- Sixty a year, three in each table.
- In a shaking table's welded aluminium shell, this upright rib brings the force of two legs from a round boss to the middle of an inner web.
- Datum: the web's mid-plane, at the deck's underside. The web is 15 thick and 313.5 deep.
- Boss: 450 diameter, axis 585 from the datum, lower edge 109.5 below the deck.
- A sloping plate, 15 thick, meets the rib on each side. Its underside lies 296.5 below the deck at the datum and 96.5 at the boss.
- Load taken for this rib: 21 kN alternating at 9 g, 44 kN at stall.
- Millions of cycles; the weld at the boss is the place to watch.
- Air must pass from bay to bay.

At the boss the rib can only be about as deep as the boss is high, so thickness has to keep the stress down. I take 20 mm plate of 6061-T6, which welds to the rest of the shell, and have it laser-cut.

It is 352.5 mm long, 299 mm deep at the web and 103.5 mm at the boss. There it stops 6 mm above the boss's lower edge, so the weld can run round its end. The section is 103.5 x 20 = 2,070 mm²: 10 MPa of mean shear at 9 g and 21 MPa at stall.

The lower edge follows the sloping plates and stands 7 mm below them, for their outside welds.

A window of 110 mm, 100 mm from the web end, lightens the deep part and lets air through. It leaves 134 mm of depth, more than at the boss, so the boss end still decides the strength.

The model, in FreeCAD:

```python
"""Middle rib: x toward the boss from the web's face, which lies 7.5 from the datum; y up from the deck's underside; z from the rib's own mid-plane."""

import FreeCAD as App
import Part
from FreeCAD import Vector

UP_R = 795
DECK_T = 40
DECK_TOP = 1309.5
KEEL_R = 420
BOSS_D, BOSS_Z = 450, 1160
RIB_PROUD = 14
BOSS_PLATE_T = 20
WEB_T, WINDOW_D = 15, 110  # inner webs and their windows
SKIN_LOW = 973
SKIN_HIGH = 1173
DECK_Z = DECK_TOP - DECK_T

# A rib's lower edge follows the skins beside it, and stands proud of them.
proud = RIB_PROUD / 2
span = UP_R - BOSS_D / 2 - KEEL_R / 2 - WEB_T / 2
low = SKIN_LOW - proud + (SKIN_HIGH - SKIN_LOW) * (WEB_T / 2) / (span + WEB_T / 2)
high = max(SKIN_HIGH - proud, BOSS_Z + 3)

profile = Part.makePolygon([
    Vector(0, 0, -BOSS_PLATE_T / 2),
    Vector(0, low - DECK_Z, -BOSS_PLATE_T / 2),
    Vector(span, high - DECK_Z, -BOSS_PLATE_T / 2),
    Vector(span, 0, -BOSS_PLATE_T / 2),
    Vector(0, 0, -BOSS_PLATE_T / 2),
])
plate = Part.Face(profile).extrude(Vector(0, 0, BOSS_PLATE_T))

for x in range(100, int(span * 0.6), 170):
    y = (low + (high - low) * x / span + proud - DECK_Z) / 2
    plate = plate.cut(Part.makeCylinder(WINDOW_D / 2, BOSS_PLATE_T + 2, Vector(x, y, -BOSS_PLATE_T / 2 - 1)))

result = plate
Part.show(result)
```
